Between measurements a pH electrode stands in potassium chloride solution in a small vessel, one for each of 3,000 sets a year. The electrode's shaft is 12 mm across and passes through a screw cap whose thread is 19 mm with 1.5 mm pitch, 8 mm long, and whose top stands 4.6 mm above the vessel's rim. With the bulb near the floor, the cap must stay below the electrode's fill plug, which begins 104 mm above the bulb's tip. The vessel stands in a flat-floored round well, 20.3 mm wide at the bottom with a 1.2 mm corner radius, and slightly wider above.

Salt solution stands in it for months, so I use polypropylene, injection moulded as a slim tube.

The height is 96 mm. With the bulb on the floor, the top of the cap then comes about 98 mm above its tip, 6 mm short of the fill plug, and most of the shaft is inside.

The thread's land is 19 mm across at the rim. Below it the outside tapers to 16.4 mm at the foot, and the bore from 15.6 to 13.6 mm, which is the draft a long core needs. The narrowest place still leaves 0.8 mm round the 12 mm shaft. Walls run from 1.4 mm near the floor to 1.7 mm at the thread.

The gate is in the middle of the base. It sits in a pocket 1 mm deep, so its stub cannot make the tube rock on the well's floor. The floor rises over the pocket and keeps its 1.4 mm thickness. Two splits form the outside thread.

The part in FreeCAD (millimetres):

```python
"""Storage tube."""

import math

import FreeCAD as App
import Part
from FreeCAD import Vector

TUBE_THREAD_L = 8
TUBE_D = 19
TUBE_H = 96
GATE_POCKET = 1  # in the tube's base, where it keeps the gate's stub off the well's floor


def rounded(points):
    """A face through corners (x, y) or (x, y, radius)."""
    corners = [Vector(p[0], 0, p[1]) for p in points]
    starts, ends, arcs = [], [], []
    for i, p in enumerate(points):
        corner = corners[i]
        start = end = corner
        arc = None
        if len(p) == 3:
            radius = p[2]
            back = (corners[i - 1] - corner).normalize()
            ahead = (corners[(i + 1) % len(corners)] - corner).normalize()
            half = back.getAngle(ahead) / 2
            start = corner + back * (radius / math.tan(half))
            end = corner + ahead * (radius / math.tan(half))
            middle = corner + (back + ahead).normalize() * (radius / math.sin(half) - radius)
            arc = Part.Arc(start, middle, end).toShape()
        starts.append(start)
        ends.append(end)
        arcs.append(arc)

    edges = []
    for i, arc in enumerate(arcs):
        if arc:
            edges.append(arc)
        edges.append(Part.LineSegment(ends[i], starts[(i + 1) % len(starts)]).toShape())
    return Part.Face(Part.Wire(edges))


def turned(points):
    """A solid of revolution about z through corners (r, z) or (r, z, radius)."""
    return rounded(points).revolve(Vector(0, 0, 0), Vector(0, 0, 1), 360)


r, floor = TUBE_D / 2, 1.4

result = turned([(0, GATE_POCKET), (2.5, GATE_POCKET), (4, 0), (r - 1.3, 0, 2), (r - 0.4, TUBE_H - TUBE_THREAD_L - 0.5), (r, TUBE_H - TUBE_THREAD_L), (r, TUBE_H),
               (r - 1.7, TUBE_H), (r - 2.7, floor, 1), (4.5, floor), (3, floor + GATE_POCKET), (0, floor + GATE_POCKET)])
Part.show(result)
```
